At four pivots of a folding beach chair, a pin must join two 19.05 mm tubes for good and still let them turn. Measured along its axis from the outer tube's outside face, the tubes fill 0 to 19.05 mm and 26.65 to 45.7 mm, with a washer, a spacer and a disc spring of 6.2 mm bore between them; the spring must stay pressed with about 600 N. The pin carries up to 540 N across its axis and, with the sitter in mid-seat, about 370 N along it, in salt air, and on the inner tube a cloth sleeve begins 7.7 mm from the axis. The chair maker uses 800,000 a year.

The spring's 6.2 mm bore sets the shank at 6 mm. A semi-tubular rivet suits the job: only its hollow tail is deformed, so the shank doesn't swell and the joint still turns. It is cold headed from C10C steel and zinc plated, and the tail is rolled over at assembly.

The oval head is 11 mm across and 1.8 mm high, low enough to be smooth to the hand. The grip is 45.7 mm. The tail's bore is 4.2 mm, and the finished roll is 9.2 mm across, a radius of 4.6 mm that clears the cloth. Only 1.6 mm of hollow remains under the roll, so the shank is solid between the tubes.

There, 540 N over the 7.6 mm gap bends it with 540 × 3.8 = 2.05 N·m, or 97 MPa. Flexing of the tubes adds more; I estimate up to 255 MPa, against 280 for the soft wire. That and the roll's hold need testing.

The model, in FreeCAD:

```python
"""Long rivet, as set: the head bears on the outer tube's outside face at z = 0, and the brief's distances run from there towards -z."""

import math

import FreeCAD as App
import Part
from FreeCAD import Vector

TUBE_D = 19.05
FRAME_X = 221  # rails and uprights, from the middle of the chair
WASHER_T = 0.8
DISC_FREE = 1
DISC_H = DISC_FREE - 0.2  # as fitted; it presses with about 600 N
SPACER_L = 6  # to the bottom of its saddle
LONG_D, LONG_HEAD, LONG_BORE = 6, 11, 4.2  # shank and bore
HEAD_H, HEAD_RIM = 1.8, 0.6
TAIL_DEPTH, TAIL_CONE = 1, 0.6  # of the bore that stays under the roll
ROLL_R = 0.35
ARM_X = FRAME_X + TUBE_D + SPACER_L + DISC_H + WASHER_T
LONG_GRIP = ARM_X - FRAME_X + TUBE_D
size = LONG_D
head = LONG_HEAD
tail_bore = LONG_BORE
grip = LONG_GRIP

shank, bore = size / 2, tail_bore / 2
roll, lip = shank + ROLL_R, ROLL_R + shank - bore

# domed head, level at its crown
dome_h = HEAD_H - HEAD_RIM
dome_r = ((head / 2) ** 2 + dome_h**2) / (2 * dome_h)
half = math.asin(head / 2 / dome_r) / 2
dome_mid = Vector(dome_r * math.sin(half), 0, HEAD_H - dome_r * (1 - math.cos(half)))

crown = Vector(0, 0, HEAD_H)
rim = Vector(head / 2, 0, HEAD_RIM)
shank_end = Vector(shank, 0, -grip)
roll_inner = Vector(roll + ROLL_R, 0, -grip)
roll_outer = Vector(roll + lip, 0, -grip)
bore_end = Vector(bore, 0, -grip)

profile = Part.Wire(
    [
        Part.Arc(crown, dome_mid, rim).toShape(),
        *Part.makePolygon(
            [rim, Vector(head / 2, 0, 0), Vector(shank, 0, 0), shank_end]
        ).Edges,
        Part.Arc(shank_end, Vector(roll, 0, -grip - ROLL_R), roll_inner).toShape(),
        Part.makeLine(roll_inner, roll_outer),
        Part.Arc(roll_outer, Vector(roll, 0, -grip - lip), bore_end).toShape(),
        *Part.makePolygon(
            [
                bore_end,
                Vector(bore, 0, TAIL_DEPTH - grip),
                Vector(0, 0, TAIL_DEPTH + TAIL_CONE - grip),
                crown,
            ]
        ).Edges,
    ]
)
pin = Part.Face(profile).revolve(Vector(0, 0, 0), Vector(0, 0, 1), 360)

result = pin
Part.show(result)
```
